This part ties a joint block, which holds the lower ends of two legs, to a plate grouted into the floor. Take the block's centre as datum, x outward.

- Below: M24 studs at (-447.5, ±190), (-177.5, ±455), (182.5, ±455) and (442.5, ±190), on a flat face.
- Above: a block of 335 x 530 on a 30 mm sole. It has M20 threads at x ±125, y ±55 and ±240, reached from below, and two 20 mm dowels at (0, ±225) that stand 30 mm out of the sole.
- Keep open the floor plate's grout holes at (512.5, ±375).

In a hard stop each leg pulls with up to 224 kN, at worst straight up, or pushes down at a slant with up to 316 kN. The force acts at the legs' hinge pins, at (-257.5, ±150) and 140 mm above the part. It must be possible to lift the part with lifting eyes. Indoors; 120 a year.

Two legs pulling straight up lift with 2 × 224 = 448 kN, or 56 kN for each of eight studs before any tilting. But they pull 257.5 mm inward of the studs' middle. With the plate taken as stiff, and 921,750 mm² as the sum of the eight studs' x², the tilt adds 448 × 257.5 × 447.5 / 921,750 = 56 kN to each of the two innermost studs. That makes 112 kN, where an M24 stud of class 8.8 bears 212 kN. The plate has to carry that from the block out to the studs, so it is 40 mm S355, 1,040 x 1,080.

It bends most along the inner row of block screws, with 2 × 112 × 0.3225 + 2 × 78 × 0.0525 = 80 kN m. Less four 22 mm holes it is 992 mm wide there, so the stress is 80,400,000 / (992 × 40² / 6) = 304 MPa. S355 of this thickness yields at 345 MPa. But 304 MPa is the mean over the width: the block grips only the middle 530 mm, where the stress is higher, so the plate can yield there in the worst stop. It won't tear away, as the whole row yields through only at 345 × 992 × 40² / 4 = 137 kN m. After such a stop the plate must be checked for a lasting bend and the studs' nuts for tightness.

It is flame cut, which suits a thick plain outline. Both outer corners are cut off by 310 mm; a square corner would cover the grout holes.

The underside must lie flat on the floor plate, so the eight M20 screws are countersunk from below. Their heads take about 9 mm and leave 30 mm of plate under clamp.

The dowel holes are reamed together with the block, because dowels without play won't enter holes made apart. The stud holes are 25 mm. Four M20 threads, at (262.5, ±400) and (-315, ±400), take lifting eyes. The outer two alone wouldn't be enough: they lie 289 mm outward of the plate's centre of gravity, so its 320 kg would swing down, hang nearly upright and pull the eyes sideways. The inner two lie 288 mm inward of it, so the plate hangs level from all four. Edges are broken by 0.5 mm, and the plate is painted.

The part in FreeCAD (millimetres):

```python
"""Foot plate."""

import FreeCAD as App
import Part
from FreeCAD import Vector

CLEAR = {4: 4.5, 5: 5.5, 6: 6.6, 8: 9, 10: 11, 12: 13.5, 16: 17.5, 20: 22, 24: 25}
SUNK_HEAD = {4: 8.96, 10: 22.4, 20: 40.3}  # ISO 10642 heads


def both(v):
    return -v, v


def mirrored(half):
    """An outline that is symmetric about x, from its half at y >= 0."""
    return half + [(x, -y) for x, y in half[::-1]]


LOWER_R = 2870
EDGE_BREAK = 0.5  # on the outline's edges, above and below
FOOT_R, FOOT_L, FOOT_W, FOOT_T, FOOT_CUT = 2620, 1040, 1080, 40, 310
STUDS = [(2680, 190), (2950, 455), (3310, 455), (3570, 190)]
FOOT_EYES = [(r, y) for r in (2812.5, 3390) for y in both(400)]  # evenly about the centre of gravity, so that the plate hangs level
EYE_D = 20
STUD_D = 24
BLOCK_X = 90
BLOCK_L = 335
BLOCK_MID = LOWER_R + BLOCK_X + BLOCK_L / 2
BLOCK_BOLTS = [(x, y) for x in both(125) for y in (-240, -55, 55, 240)]  # from below
BOLT_D = 20
BLOCK_DOWELS = [(0, y) for y in both(225)]
DOWEL_D = 20
CORNER_R = 5
FOOT_OUTLINE = [(x + FOOT_R - BLOCK_MID, y) for x, y in mirrored([(FOOT_L, FOOT_W / 2 - FOOT_CUT), (FOOT_L - FOOT_CUT, FOOT_W / 2), (0, FOOT_W / 2)])]


def outline(points):
    """A face through (x, y) corners."""
    corners = [Vector(x, y, 0) for x, y in points]
    return Part.Face(Part.makePolygon(corners + corners[:1]))


def drill(spots, d):
    """Cylinders through the plate's thickness."""
    return [Part.makeCylinder(d / 2, FOOT_T, Vector(x, y, 0)) for x, y in spots]


plate = outline(FOOT_OUTLINE).extrude(Vector(0, 0, FOOT_T))
upright = [e for e in plate.Edges if abs(e.CenterOfMass.z - FOOT_T / 2) < 1]
plate = plate.makeFillet(CORNER_R, upright)
rims = [e for e in plate.Edges if abs(e.CenterOfMass.z - FOOT_T / 2) > 1]
plate = plate.makeChamfer(EDGE_BREAK, rims)

holes = drill([(r - BLOCK_MID, s * y) for r, y in STUDS for s in both(1)], CLEAR[STUD_D])
holes += drill(BLOCK_BOLTS, CLEAR[BOLT_D])
holes += drill(BLOCK_DOWELS, DOWEL_D)
holes += drill([(r - BLOCK_MID, y) for r, y in FOOT_EYES], EYE_D)  # tapped

# Countersinks
bolt_r = CLEAR[BOLT_D] / 2
head = SUNK_HEAD[BOLT_D] / 2 + 0.2
sinks = [Part.makeCone(head, bolt_r, head - bolt_r, Vector(x, y, 0)) for x, y in BLOCK_BOLTS]

result = plate.cut(holes).cut(sinks)
Part.show(result)
```
